A robot's pedestal stands in a plastic tray on top of a cart full of electrics. Saline pools in that tray. Stop it from running down the hole round the pedestal's foot.

The foot's Ø205 mm land passes through a Ø206 mm hole in the 3 mm tray floor and bolts down metal on metal below. Above the floor, the foot has a flat lip out to Ø212. Lip and floor are parallel and stay 2 mm apart. The robot's stiffness must come from the bolted land alone, so your seal may carry none of its load and must not bow the floor.

It is pressed once at assembly and stays put for years. We build 60 carts a year.

The seal has to fill 2 mm without pushing back on the floor or the foot, so it is closed-cell foam rather than solid rubber. At 3 mm free thickness it is squeezed by a third, which closes the joint and still allows for some unevenness in a plastic floor.

The ring is Ø212 outside, level with the lip, so there is no groove above it to hold fluid and no foam standing out to be wiped away. Inside it is Ø206, the size of the hole, so the whole 3 mm width lies on the tray floor. The foot's land passes with 0.5 mm to spare and helps to centre the ring as the pedestal comes down.

It is laser cut from sheet in one piece, as a butt joint in a strip would be the first place to leak.

The part in CadQuery (millimetres):

```python
"""Tray gasket. Closed-cell foam, drawn free; the foot's lip squeezes it by a third"""

import cadquery as cq

PEDESTAL_FOOT = 212
PEDESTAL_LAND = 205
TRAY_GASKET_T = 3
TRAY_GASKET_BORE = PEDESTAL_LAND + 1

result = (
    cq.Workplane("XY")
    .circle(PEDESTAL_FOOT / 2)
    .circle(TRAY_GASKET_BORE / 2)
    .extrude(TRAY_GASKET_T)
)
```
